Three of these link four AA cells in series in a kitchen scale, so 150,000 are needed a year.

- Each joins two neighbouring cells, 15 mm apart, at one end of the battery bay: the plus of one and the minus of the other.
- It drops from below into a slot in the plastic, 1 mm thick and 26 mm wide, whose mouth towards the cells is 24 mm wide. The slot's roof is 7.5 mm above the cells' axes.
- The roof is 2 mm thick, with an opening 4.2 x 1 mm over the slot's middle. The contact must be held there for good, without extra pieces.
- On the minus side, a coil spring, 4.5 mm inside, is soldered on and presses the cell.
- Current is 25 mA. Damp air; cells may be changed many times.

The springs do the pressing, so this can be plain DC01 steel, 0.4 mm thick, from a progressive die. Nickel plating keeps it from rusting and takes solder.

The plate is 25.6 x 14.6 mm: it slides into the slot with 0.2 mm at each side and is wider than the slot's mouth, so it can't fall towards the cells. Two pips, 1.2 mm high, stand at the cells' 15 mm pitch. One meets a cell's plus. The other is 4.4 mm across at its root and centres the spring's 4.5 mm bore while it is soldered. Both are alike, so a contact serves at either end of the bay.

A tag 3.6 mm wide goes up through the roof and is bent over outwards, which holds the contact without a screw or glue. Its 1.5 mm eye takes the die's pilots.

The part in CadQuery (millimetres):

```python
"""Bridge contact, drawn as fitted, its tag bent over: y is up from the cells' axes, z points towards the cells. A terminal (1), or a bridge between two cells (2). Its tag's eye takes the die's pilots, and a terminal's lead."""

import cadquery as cq

BOTTOM = 4
WEB = 2
CELL_PITCH = 15
DOOR_T = 1.8
LEDGE = BOTTOM + DOOR_T
CELL_Z, ROOF = LEDGE + CELL_PITCH / 2, LEDGE + CELL_PITCH
CONTACT_W, CONTACT_H, CONTACT_T, CONTACT_R, PIP_D, PIP_H = 10.6, 14.6, 0.4, 1, 2, 1.2
TAG_W, TAG_L, TAG_HOLE, TAG_ROOT = 3.6, 5.5, 1.5, ROOF + WEB - CELL_Z  # a contact's tag is bent over on the bay's roof
cells = 2
bent = True

plate = (
    cq.Workplane("XY")
    .rect(CONTACT_W + (cells - 1) * CELL_PITCH, CONTACT_H)
    .extrude(CONTACT_T)
    .edges("|Z")
    .fillet(CONTACT_R)
)
root = cq.Workplane("XY").box(TAG_W, TAG_ROOT, CONTACT_T, centered=(True, False, False))

tag_outline = (
    cq.Sketch()
    .push([(0, TAG_L / 2)])
    .rect(TAG_W, TAG_L)
    .reset()
    .vertices(">Y")
    .fillet(CONTACT_R)
    .reset()
    .push([(0, TAG_L - TAG_W / 2)])
    .circle(TAG_HOLE / 2, mode="s")
    .reset()
)
tag = (
    cq.Workplane("XY", origin=(0, TAG_ROOT, CONTACT_T * bent))
    .transformed(rotate=(-90 * bent, 0, 0))
    .placeSketch(tag_outline)
    .extrude(CONTACT_T)
)

pips = (
    cq.Workplane("XY")
    .rarray(CELL_PITCH, 1, cells, 1)
    .eachpoint(cq.Solid.makeCone(PIP_D / 2 + PIP_H, PIP_D / 2, PIP_H))
)

result = plate.union(root).union(tag).union(pips.translate((0, 0, CONTACT_T))).cut(pips)
```
